This insulator carries the line side of a three-pole 600 V, 60 A switch on a steel rear wall, with poles at 48 mm centres, 25.4 mm of air between phases and arcs overhead. Along each pole, from the plug-in stabs' centre line, copper straps 18 x 3 mm lie at -12 to 56 and 98 to 152 mm, their undersides 14 mm above the wall, with bolted contacts at 0, 33, 108 and 130; the stabs pass back through one wall window, 46 x 142 mm, centred on them. A 19 mm rotor shaft crosses all poles at 84 mm, 48.5 above the wall, and is laid in from the front; arc-chute cheeks, 1.5 mm thick, stand 13.5 mm to each side of every pole from 12 to 54 mm, with their feet 8 mm up, and a hood covers the stretch from -17 to 117 mm, its lower edge 57 mm up. Four countersunk 4.2 mm tapping screws come through the wall from behind, at 37 and 137 mm, 24 mm to each side of the middle pole; the hood's four, of the same thread, stand at -2 and 52 mm, 79 mm to each side of it. We need 2,000 a year.

Arcs, heat and bolted joints call for a thermoset, so the base is compression moulded from BMC, with 1 degree of draft, and about 0.6 in the cored screw holes. One moulding sets all three poles to each other.

A 4 mm slab lies on the wall. Four barriers, 5 mm thick at the root, rise to 57 mm between and outside the poles and meet the hood. Plinths 14 mm high carry the straps, with 8 mm deep pockets for nut plates or screw heads and cored holes for tapping screws. Ribs beside the straps keep contacts from turning.

Three square sleeves, 26 mm outside and about 19 inside, reach 12 mm back through the window and surround the stabs where they pass the steel.

The rotor's seats are 19.4 mm round and open toward the front, so the shaft drops in. Small grooved feet hold the chutes' cheeks at 8 mm. Four posts outside the barriers take the hood's screws, away from live metal.

CAD program (build123d, mm):

```python
"""Switch base.

x runs along the poles, and the stabs' centre line lies at x = 58;
y (v) runs across them from the middle pole, z (w) up from the wall's inner face.
"""

from build123d import *

SHEET, PLATE = 1.5, 3  # enclosure; mechanism and straps
DRAFT = 1
DEPTH = 150
PIVOT = (100, 211)
PITCH = 48
POLES = (-PITCH, 0, PITCH)
BARRIERS = [k * PITCH / 2 for k in (-3, -1, 1, 3)]
FLOOR_Y = DEPTH - SHEET
SLAB, DECK, BARRIER_T, BARRIER_H = 4, 14, 5, 57
STRAP_W, STRAP_TOP = 18, DECK + PLATE
ROTOR_X = 142
ROTOR_W = FLOOR_Y - PIVOT[0]
ROTOR_D = 19
CLIP_W = 14
STAB_X = 58
JAW_X = 91
HINGE_CONTACT_X = 166
CLIP_X = (188, 308)
LINE_STRAP = {"ends": (46, 114), "bolts": (STAB_X, JAW_X), "screws": (75, 107)}
FUSE_STRAP = {"ends": (156, 210), "bolts": (HINGE_CONTACT_X, CLIP_X[0]), "screws": (203,)}
SWITCH_BASE = (40, 214)
SLABS = ((33, 223), (273, 375))
BASE_SCREWS, BASE_SINK, HOOD_SCREWS, HOOD_EAR = ((95, 195), (292, 336)), (8.4, 6.4), (56, 110), 79
PILOT = (3.75, 3.5)  # cored for 4.2 tapping screws: mouth, floor
SLEEVE, SLEEVE_H = 26, 12
CHEEK_X = (70, 112)
CHEEK_V = 13.5
CHEEK_FOOT = 8
UP = (Align.CENTER, Align.CENTER, Align.MIN)
DOWN = (Align.CENTER, Align.CENTER, Align.MAX)


def block(x0, x1, wide, w0, w1, across=(0,)):
    """Drafted blocks of a moulding, one at each v: the root lies at w0."""
    with BuildPart() as blocks:
        with BuildSketch(Plane.XY.offset(w0)):
            with Locations([((x0 + x1) / 2, v) for v in across]):
                Rectangle(x1 - x0, wide)
        extrude(amount=abs(w1 - w0), taper=DRAFT)
        if w1 < w0:
            mirror(about=Plane.XY.offset(w0), mode=Mode.REPLACE)
    return blocks.part


def base(ends, slab, screws, straps):
    """The slab, four barriers, a plinth under each strap, and bosses for the screws through the wall."""
    with BuildPart() as body:
        add(block(*slab, 2 * BARRIERS[-1] + 2, 0, SLAB))
        add(block(*ends, BARRIER_T, 0, BARRIER_H, BARRIERS))
        for strap in straps:
            x0, x1 = strap["ends"]
            add(block(x0 - 2, x1 + 2, STRAP_W + 7, 0, DECK, POLES))
            for x in strap["bolts"]:  # room for a head or a nut plate
                add(block(x - 7.5, x + 7.5, 11.5, DECK, DECK - 8, POLES), mode=Mode.SUBTRACT)
            with Locations([(x, v, DECK) for x in strap["screws"] for v in POLES]):
                Cone(PILOT[1] / 2, PILOT[0] / 2, 11, align=DOWN, mode=Mode.SUBTRACT)
        with Locations([(x, v) for x in screws for v in BARRIERS[1:3]]):
            Cone(5.5, 5.2, 17, align=UP)
            Cone(PILOT[0] / 2, PILOT[1] / 2, 13, align=UP, mode=Mode.SUBTRACT)
            Cone(BASE_SINK[1] / 2, BASE_SINK[1] / 2 - 2, 2, align=UP, mode=Mode.SUBTRACT)
    return body.part


def lips(x0, x1):
    """Ribs on both sides of a strap, that keep it and what is bolted to it from turning."""
    return block(x0, x1, 2.5, DECK, DECK + 8, [v + side * (STRAP_W / 2 + 1.45) for v in POLES for side in (-1, 1)])


def clip_ribs(x):
    """Ribs on both sides of a fuse clip, that keep it from turning."""
    return block(x - CLIP_W / 2 - 1, x + CLIP_W / 2 + 1, 3.5, 0, STRAP_TOP + 5, [v + side * 12.5 for v in POLES for side in (-1, 1)])


CHEEKS = [v + side * CHEEK_V for v in POLES for side in (-1, 1)]
HOOD_EARS = [(x, side * HOOD_EAR) for x in HOOD_SCREWS for side in (-1, 1)]

start, half = SWITCH_BASE[0], SLEEVE / 2
with BuildPart() as body:
    add(base(SWITCH_BASE, SLABS[0], BASE_SCREWS[0], (LINE_STRAP, FUSE_STRAP)))
    add(block(start, start + BARRIER_T, 2 * BARRIERS[-1], 0, BARRIER_H))
    add(lips(CHEEK_X[0], LINE_STRAP["ends"][1]) + lips(FUSE_STRAP["ends"][0], HINGE_CONTACT_X + 9) + clip_ribs(CLIP_X[0]))
    add(block(CHEEK_X[0] - 3, CHEEK_X[1] + 3, 7, 0, DECK, CHEEKS))
    add(block(CHEEK_X[0] - 0.3, CHEEK_X[1] + 0.3, SHEET + 0.5, DECK, CHEEK_FOOT, CHEEKS), mode=Mode.SUBTRACT)
    add(block(STAB_X - half, STAB_X + half, SLEEVE, 0, -SLEEVE_H, POLES))  # leads the stabs through the wall
    add(block(STAB_X - 10, STAB_X + 10, 20, DECK, -SLEEVE_H, POLES), mode=Mode.SUBTRACT)
    with Locations(HOOD_EARS):
        Cone(7.5, 6.5, BARRIER_H, align=UP)
        with Locations((0, 0, BARRIER_H)):
            Cone(PILOT[1] / 2, PILOT[0] / 2, 12, align=DOWN, mode=Mode.SUBTRACT)
    with BuildSketch(Plane.XZ), Locations((ROTOR_X, ROTOR_W)):  # the rotor's seats
        Circle(ROTOR_D / 2 + 0.2)
        Trapezoid(ROTOR_D + 0.4, 10, 90 + DRAFT, align=(Align.CENTER, Align.MIN))
    extrude(amount=BARRIERS[-1] + BARRIER_T, both=True, mode=Mode.SUBTRACT)

result = body.part
```
